An open toothed belt ends under a carriage, and this part holds one end and sets its tension. Datum is the outer face of a fixed anchor, at the carriage's underside. The anchor has M6 threads at ±14 mm, 5.5 mm down, pointing outward. A bought toothed clamp plate, 80 x 78 x 14 mm with M6 threads at 50 x 62 mm, grips the 50 mm belt from below; the belt's cords run 12.2 mm below the carriage, 1.1 mm under the belt's back. Strikers leave 80 mm of width, and the beam lies 30 mm below the carriage. Leave 7 mm of take-up. Tools reach it only from the carriage's end, 95 mm out. The belt pulls with up to 1.35 kN, preload included. We make 100 a year.

The belt's height fixes the thickness. With its back against this block, 11 + 1.1 = 12.1 mm puts the cords on their line, so the belt runs straight to the pulley.

The block is milled from 6061-T6, 80 x 78 x 11 mm, as large as the clamp plate it faces and 1 mm clear of the strikers on each side. Four M6 screws from above squeeze the belt; their heads are sunk 6.5 mm, so the block can slide along the carriage's underside.

Everything that sets the tension runs lengthwise and is turned from the open end. Two long M6 screws pass through at ±14 mm and draw the block toward the anchor. Each carries 675 N of the belt's pull, or 675 / 20 = 34 N/mm². A third hole in the middle is threaded for its last 15 mm. Its screw pushes against the anchor and locks the setting. The drilled holes leave 2.2 mm of metal above and below.

The part in OpenSCAD (millimetres):

```openscad
// Belt block. The origin is the middle of its top face, which lies on the carriage's underside;
// +x points away from the anchor, whose outer face is at x = -47 with all 7 mm of take-up left.

$fn = 96;

SCREW = 6;
CLEARANCE = 6.6;
COUNTERBORE = 11;
HEAD_DEPTH = 6.5;
SIDES = [-1, 1];
BELT_BLOCK = [80, 78, 11];
BELT_BOLTS = [50, 62];
DRAW_Y = 14;
LOCK_THREAD = 15;
eps = 1;

// A screw's clearance hole, counterbored from the top face.
module belt_clamp_hole() {
    translate([0, 0, -BELT_BLOCK[2] - eps])
        cylinder(d = CLEARANCE, h = BELT_BLOCK[2] + 2 * eps);
    translate([0, 0, -HEAD_DEPTH])
        cylinder(d = COUNTERBORE, h = HEAD_DEPTH + eps);
}

// A bore along x at half the block's height.
module bore_x(d, from, to, y = 0) {
    translate([from, y, -BELT_BLOCK[2] / 2])
        rotate([0, 90, 0])
            cylinder(d = d, h = to - from);
}

module belt_block() {
    end = BELT_BLOCK[0] / 2;

    difference() {
        translate([-end, -BELT_BLOCK[1] / 2, -BELT_BLOCK[2]])
            cube(BELT_BLOCK);

        for (a = SIDES, b = SIDES)
            translate([a * BELT_BOLTS[0] / 2, b * BELT_BOLTS[1] / 2, 0])
                belt_clamp_hole();

        for (b = SIDES)
            bore_x(CLEARANCE, -end - eps, end + eps, b * DRAW_Y);

        // Lock screw: clearance from the +x end, thread at the -x end
        bore_x(CLEARANCE, -end + LOCK_THREAD, end + eps);
        bore_x(SCREW, -end - eps, -end + LOCK_THREAD + eps);
    }
}

belt_block();
```
